Keeping a press ram from turning is this rail's job: a bronze key, 80 long with a 24.4 mm groove, slides along it at 50 mm/s and pushes sideways with 4 kN. The rail lies in an aluminium cover's bed, 24.08 wide, 3 deep and 626 long with round ends, which has six M6 threads in a row at 112 pitch, centred, 10 deep. Measured from the bed's floor, the key's mouth is at 4 and its groove's floor at 15; along the bed, the key sweeps from 104 on one side of the middle to 295 on the other. It works in grease, and 300 a year are wanted.

Bronze slides on narrow flanks here for the machine's whole life, so the rail is 42CrMo4, milled soft, hardened to 52 HRC and ground on base and flanks.

It is 24 wide, which drops into the bed with 0.08 of play and leaves the key 0.4. At 14 high it stays 1 mm clear of the groove's floor. The length of 600 covers the key's sweep at both ends, and the square ends fit between the bed's round ones. The crest's edges are chamfered by 1 to lead the key on.

Six M6 screws hold it down. Their heads are sunk 6.5, below the crest, so the key passes over them. Each counterbore has a 0.5 radius at its floor, because a sharp corner could crack in the quench.

CAD program (CadQuery, mm):

```python
"""Guide rail."""

import cadquery as cq

# diameter, pitch
M3, M4, M5, M6, M8 = (3, 0.5), (4, 0.7), (5, 0.8), (6, 1), (8, 1.25)
M10, M12, M16, M24 = (10, 1.5), (12, 1.75), (16, 2), (24, 3)
CLEARANCE = {M3: 3.2, M4: 4.5, M5: 5.5, M6: 6.6, M8: 9, M10: 11, M12: 13.5, M16: 17.5, M24: 25}
COUNTERBORE = {M6: 11, M8: 14, M12: 20, M16: 26, M24: 40}
LEAD_IN = 1
RAIL_L = 600
RAIL_W = 24
RAIL_H = 14
RAIL_SCREWS = 6
RAIL_SCREW_PITCH = 112
RAIL_SCREW_SINK = 6.5
RAIL_ROOT = 0.5  # in its counterbores, against cracks in the quench

rail = (
    cq.Workplane("XY")
    .box(RAIL_L, RAIL_W, RAIL_H, centered=(True, True, False))
    .faces(">Z")
    .edges()
    .chamfer(LEAD_IN)
    .faces(">Z")
    .workplane(origin=(0, 0, RAIL_H))
    .rarray(RAIL_SCREW_PITCH, 1, RAIL_SCREWS, 1)
    .cboreHole(CLEARANCE[M6], COUNTERBORE[M6], RAIL_SCREW_SINK)
)
rail = (
    rail.edges("%CIRCLE")
    .edges(cq.selectors.RadiusNthSelector(-1))
    .edges("<Z")
    .fillet(RAIL_ROOT)
)

result = rail
```
